Design the guard over a load wheel at the end of a reach truck's support leg. It keeps feet and loose wood off the tyre, and closes the end of the hollow leg.

- Datum: the wheel's axle, 105 mm above the floor.
- The tyre is Ø210 x 85. Its inner face is 8 mm outside the leg's channel.
- A 6 mm cheek plate lies on the channel, concentric with the axle, with an outer radius of 118 mm.
- The leg's top plate (193 to 205 mm above the floor) and its sole (65 to 77 mm) arrive from the truck's nose and are to be joined to the guard.
- Pallets are carried past above: stay under 250 mm from the floor.
- It must stand knocks from pallets.
- Indoor use; 400 a year.

A curved strip does both jobs. I laser-cut a blank of 536 x 84 mm from 6 mm S235 and roll it through 212° to an inner radius of 112, which leaves 7 mm round the tyre. Its outer edge ends 3 mm short of the tyre's outer face. The outer radius is then 118, flush with the cheek plate, so a weld can follow their common edge.

The arc starts 16° below the axle's height on the nose side, and both leg plates can be welded to its back. It ends 16° below the axle's height behind too: an arc of 135° would close the leg, but end 29° past the top and leave the tyre open behind, the side that leads when the truck drives forks first. Straight ends of 55 mm come down to 20 mm above the floor. With 7 mm, enough to meet the sole, the nose end would stand 66 mm up, where the toe of a shoe goes under. The last 47 mm of each end stand free below the cheek plate, but there the gap to the tyre grows from 7 to 20 mm.

Behind, the strip reaches 118 mm past the axle. At full reach a pallet hard against the forks clears it by only 4 mm and may graze it; the strip is round there, and welded to the cheek plate. The highest point is 105 + 118 = 223 mm above the floor, under the pallets.

Six millimetres is the same thickness as the cheek, welds easily, and takes knocks without denting onto the tyre. A rolled strip needs no tool of its own.

CAD program (build123d, mm):

```python
"""Fender. The origin lies on the strip's inner face, where the arc starts on the nose side; the wheel's axle runs along y at x = 0, z = -112.
On the truck x points up, and z to the nose and 16 degrees down."""

import math
from build123d import *

FENDER_R, FENDER_T = 118, 6
UP, DOWN, RIGHT, LEFT, BACK, AHEAD = (Vector(v) for v in [(0, 0, 1), (0, 0, -1), (1, 0, 0), (-1, 0, 0), (0, 1, 0), (0, -1, 0)])


def outline(points, plane=Plane.XY):
    """A face through (x, y) or (x, y, corner radius); [(x, y)] between two corners is the middle of an arc."""
    edges = []
    for k, p in enumerate(points):
        if not isinstance(p, list):
            q, r = points[(k + 1) % len(points)], points[(k + 2) % len(points)]
            edges.append(Edge.make_three_point_arc(p[:2], q[0], r[:2]) if isinstance(q, list) else Edge.make_line(p[:2], q[:2]))
    face = Face(Wire(edges))
    for x, y, radius in (p for p in points if len(p) == 3):
        face = face.fillet_2d(radius, [face.vertices().sort_by_distance((x, y, 0))[0]])
    return plane * (face if face.normal_at().Z > 0 else -face)


def oblong(x0, x1, y0, y1, r=0, plane=Plane.XY):
    return outline([(x, y, r) if r else (x, y) for x, y in [(x0, y0), (x1, y0), (x1, y1), (x0, y1)]], plane)


def neutral(t, radius):
    return 0.38 if radius <= t else 0.43 if radius <= 3 * t else 0.5


def allowance(t, radius, angle):
    return math.radians(abs(angle)) * (radius + neutral(t, radius) * t)


def fold(blank, t, bends):
    """Folds a flat blank, outermost bend first. A bend is (from, to, angle, inner radius); its flange lies to the right of the line."""
    for a, b, angle, radius in bends:
        a, line, wide = Vector(a), Vector(b) - Vector(a), allowance(t, radius, angle)
        out = line.normalized().cross(UP)
        room = lambda start, length: Solid.make_box(length, line.length, 4000, Plane(a + out * start - UP * 2000, out, UP))
        axis = Axis(a - out * wide / 2 + UP * (t + radius if angle > 0 else -radius), -line if angle > 0 else line)
        roots = [f for f in Compound(blank.intersect(room(-wide / 2, wide)).solids()).faces() if f.normal_at().dot(out) < -0.999]
        flange = [s.translate(-out * wide).rotate(axis, abs(angle)) for s in blank.intersect(room(wide / 2, 3000)).solids()]
        blank = blank.cut(room(-wide / 2, 3000)).solid().fuse(*[Solid.revolve(f, abs(angle), axis) for f in roots], *flange, tol=1e-4).clean().solid()
    return blank


def strip(x0, x1, y0, y1, t):
    return Solid.extrude(oblong(x0, x1, y0, y1), UP * t)


def bend_at(x, y0, y1, angle, radius, flange=1):
    """A bend along y whose flange lies toward +x, or with flange = -1 toward -x."""
    return (*[(x, y0), (x, y1)][::flange], angle, radius)


FENDER_W = 84
FENDER_ARC = 212
FENDER_END = 55                               # each straight end, down to 20 above the floor


def fender_flat():
    radius = FENDER_R - FENDER_T
    arc = allowance(FENDER_T, radius, FENDER_ARC)
    return strip(-FENDER_END, arc + FENDER_END, -FENDER_W / 2, FENDER_W / 2, FENDER_T), FENDER_T, [bend_at(arc / 2, -FENDER_W / 2, FENDER_W / 2, -FENDER_ARC, radius)]


result = fold(*fender_flat())
```
